Design the outer half of a free-running wheel that carries a robot's track, an HTD 8M timing belt, on 24 teeth. Its inner face is the datum, and it lies against an 8 mm thick guide ring. From the hub behind, a 27.96 mm spigot stands 3 mm past the datum, and the wheel's outer ball bearing, 22 mm across, ends flush with it. The fixed axle goes on to 7.5 mm and carries an M8 nut 13 mm across flats. Three M4 x 20 socket screws on a 35 mm circle, at 0, 120 and 240°, go through to threads in the hub, and a 3 mm dowel at 60° on the same circle reaches in 4 mm. The belt covers the first 13.5 mm. Expect about 105 N on this half in a knock, and floor dust. Quantity: 400 a year.

Besides carrying half the belt, this piece can keep dust off the nut and bearing, so I leave its outer face closed. It is turned from 6061-T6 bar, then drilled and toothed on the mill, and anodised.

The band is 11 mm wide and 59.7 mm across. A 28 mm seat centres it on the hub's spigot. The seat is 3.1 mm deep, 0.1 more than the spigot, so the face clamps on the guide ring while the step behind it keeps the bearing from creeping out. Inside that, a pocket 18 mm wide and 8 mm deep clears the nut's corners by 1.5 mm and the axle's tip by 0.5.

The outer face is dished 1.2 mm, which leaves 1.8 mm over the pocket. Counterbores 5 mm deep sink the 4 mm screw heads below the dish, with 4.8 mm of metal under them. The dowel's hole is 3.1 mm, a loose fit, so the cap pulls off by hand.

The part in CadQuery (millimetres):

```python
"""Road wheel cap."""

import math
import cadquery as cq

LEAD = 0.4  # lead-in chamfer
M4_CLEAR = 4.5
PITCH = 8
CORD_DEPTH, TOOTH_H, TOOTH_R = 0.686, 3.38, 2.55
TRACK_X = 124
END_TEETH, ROAD_TEETH = 28, 24
BAND_W = 11
GUIDE_W = 8
GROOVE_R, TIP_R = 2.75, 0.8
DISH_DEPTH = 1.2
DISH_D = {END_TEETH: 54, ROAD_TEETH: 46}
SCREW_CIRCLE = {END_TEETH: 43, ROAD_TEETH: 35}
SPIGOT_D = {END_TEETH: 36, ROAD_TEETH: 28}
WHEEL_SCREWS = 3
COUNTERBORE_D, COUNTERBORE_DEPTH = 7.5, 5
DOWEL_ANGLE = 60
DOWEL_CLEAR = 3.1
DOWEL_DEPTH = 5


def pitch_r(teeth):
    return teeth * PITCH / math.tau


def tip_r(teeth):
    return pitch_r(teeth) - CORD_DEPTH


def groove_centre_r(teeth):
    return tip_r(teeth) - TOOTH_H + TOOTH_R


GUIDE_X = TRACK_X - GUIDE_W / 2
INNER_X, OUTER_X = GUIDE_X - BAND_W, GUIDE_X + GUIDE_W
B608_W = 7
END_FLOAT = 0.1
BEARING_RECESS, NUT_ROOM_D, NUT_ROOM_DEPTH = 2, 18, 8
SPACER_L = 6
IDLER_BEARINGS_X = (INNER_X + BEARING_RECESS, INNER_X + BEARING_RECESS + B608_W + SPACER_L)
HUB_END_X = IDLER_BEARINGS_X[1] + B608_W


def polar(radius, angle):
    return radius * math.cos(math.radians(angle)), radius * math.sin(math.radians(angle))


def wheel_screws(teeth):
    return [polar(SCREW_CIRCLE[teeth] / 2, k * 360 / WHEEL_SCREWS) for k in range(WHEEL_SCREWS)]


def dowel_place(teeth):
    return polar(SCREW_CIRCLE[teeth] / 2, DOWEL_ANGLE)


def half_section(*steps):
    """A turned piece's half section on the XZ plane, through (radius, z) or (radius, z, chamfer)."""
    return cq.Workplane("XZ").polyline(chamfered(steps)).close()


def chamfered(steps):
    """The corners of a closed half section, with each chamfer as two corners."""
    points = []
    for k, (r, z, *size) in enumerate(steps):
        if not size:
            points.append((r, z))
            continue
        for r2, z2, *_ in (steps[k - 1], steps[(k + 1) % len(steps)]):
            share = size[0] / math.hypot(r2 - r, z2 - z)
            points.append((r + (r2 - r) * share, z + (z2 - z) * share))
    return points


def toothed_outline(teeth):
    """HTD 8M pulley teeth."""
    return (
        cq.Sketch()
        .circle(tip_r(teeth))
        .parray(groove_centre_r(teeth), 0, 360, teeth)
        .circle(GROOVE_R, mode="s")
        .reset()
        .vertices()
        .fillet(TIP_R)
        .reset()
    )


def dished_face(teeth):
    dish = DISH_D[teeth] / 2
    return [(tip_r(teeth), BAND_W), (dish, BAND_W), (dish - DISH_DEPTH, BAND_W - DISH_DEPTH)]


def idler_cap_section(teeth):
    """Closes over the jam nut, and holds the outer bearing in."""
    seat, depth = SPIGOT_D[teeth] / 2, HUB_END_X - OUTER_X + END_FLOAT
    return [(seat, 0, LEAD), (tip_r(teeth), 0), *dished_face(teeth), (0, BAND_W - DISH_DEPTH), (0, NUT_ROOM_DEPTH),
            (NUT_ROOM_D / 2, NUT_ROOM_DEPTH), (NUT_ROOM_D / 2, depth), (seat, depth)]


def toothed(section, teeth):
    band = cq.Workplane("XY").placeSketch(toothed_outline(teeth)).extrude(BAND_W)
    return half_section(*section).revolve(360, (0, 0, 0), (0, 1, 0)).intersect(band)


section = idler_cap_section(ROAD_TEETH)
teeth = ROAD_TEETH

dowel_hole = (
    cq.Workplane("XY")
    .pushPoints([dowel_place(teeth)])
    .circle(DOWEL_CLEAR / 2)
    .extrude(DOWEL_DEPTH)
)

result = (
    toothed(section, teeth)
    .copyWorkplane(cq.Workplane("XY", origin=(0, 0, BAND_W - DISH_DEPTH)))
    .pushPoints(wheel_screws(teeth))
    .cboreHole(M4_CLEAR, COUNTERBORE_D, COUNTERBORE_DEPTH)
    .cut(dowel_hole)
)
```
